Two steel battery modules are stacked on site. Pins under the upper one guide it into place at its front corners.

Heights are measured down from the underside of an M12 weld nut, 10 mm high, in the upper module:
- 0 to 4.5 mm: the upper module's own sheet, hole 14.8 mm.
- 4.5 to 9 mm: the lower module's sheet, hole 14.8 mm. Below that the space is free.
- The pin is fitted from below with a screwdriver and must seat firmly against the nut.
- Seated, the modules may shift by 0.5 mm each way. People lowering 86 kg by hand need a generous lead-in.
- The sheets carry the weight. The pin must stand 850 N sideways, one module's weight, at the lower hole.
- Dry room; 20,000 a year.

This is a screw with a thick nose, so it is cold-headed from C10C, thread-rolled and zinc-plated. At 20,000 a year that wastes far less steel than turning.

The nose is 13.8 mm across, which leaves 0.5 mm all round in the 14.8 mm holes. It keeps that diameter for 12 mm, past the lower sheet's end at 9 mm. Then it tapers over 6 mm to 8.8 mm at the tip, so the module can be 3 mm off when the tip enters.

The nose's shoulder seats on the nut. Above it a 2 mm relief of 9.8 mm diameter lets the thread run out, and the M12 end stands 13 mm high, through the whole nut. Heading cannot form the relief, as it is thinner than the thread's 10.9 mm blank, so it is turned in before the thread is rolled. The relief is the weakest section: 850 N at a lever of 11 mm gives 9.4 N m and about 100 MPa. A slot 2 mm wide and 2.5 mm deep in the tip takes the screwdriver.

The part in CadQuery (millimetres):

```python
"""Alignment pin."""

import cadquery as cq

SHEET = 1.5
CORNER_T = 3
FOOT_M = 12
FOOT_RUN_OUT = 2
PIN_D = 13.8
PIN_L = 18
PIN_THREAD = 13
PIN_RELIEF = 9.8
PIN_SLOT = (2, 2.5)
LEAD_IN = 0.5


def pin_nose(d):
    """Half section of a pin below its shoulder. Only a nose thinner than PIN_D would get a collar in the upper module's hole; this pin has none."""
    collar = [(d / 2, -SHEET - CORNER_T + LEAD_IN), (PIN_D / 2, -SHEET - CORNER_T + LEAD_IN)] if d < PIN_D else []
    return [(0, -PIN_L), (d / 2 - 2.5, -PIN_L), (d / 2, 6 - PIN_L), *collar, (PIN_D / 2, 0)]


def stem_thread(shoulder, length, neck):
    """Half section of a thread M12, which a plain neck of that radius parts from its shoulder."""
    m, start, tip = FOOT_M / 2, shoulder + FOOT_RUN_OUT, shoulder + length
    return [(neck, shoulder), (neck, start), (m, start), (m, tip - 1.2), (m - 1.2, tip), (0, tip)]


d = PIN_D

pin = (
    cq.Workplane("XZ")
    .polyline([*pin_nose(d), *stem_thread(0, PIN_THREAD, PIN_RELIEF / 2)])
    .close()
    .revolve(360, (0, 0), (0, 1))
)

# screwdriver slot
slot = cq.Workplane("XY", origin=(0, 0, -PIN_L)).box(PIN_D, *PIN_SLOT, centered=(True, True, False))

result = pin.cut(slot)
```
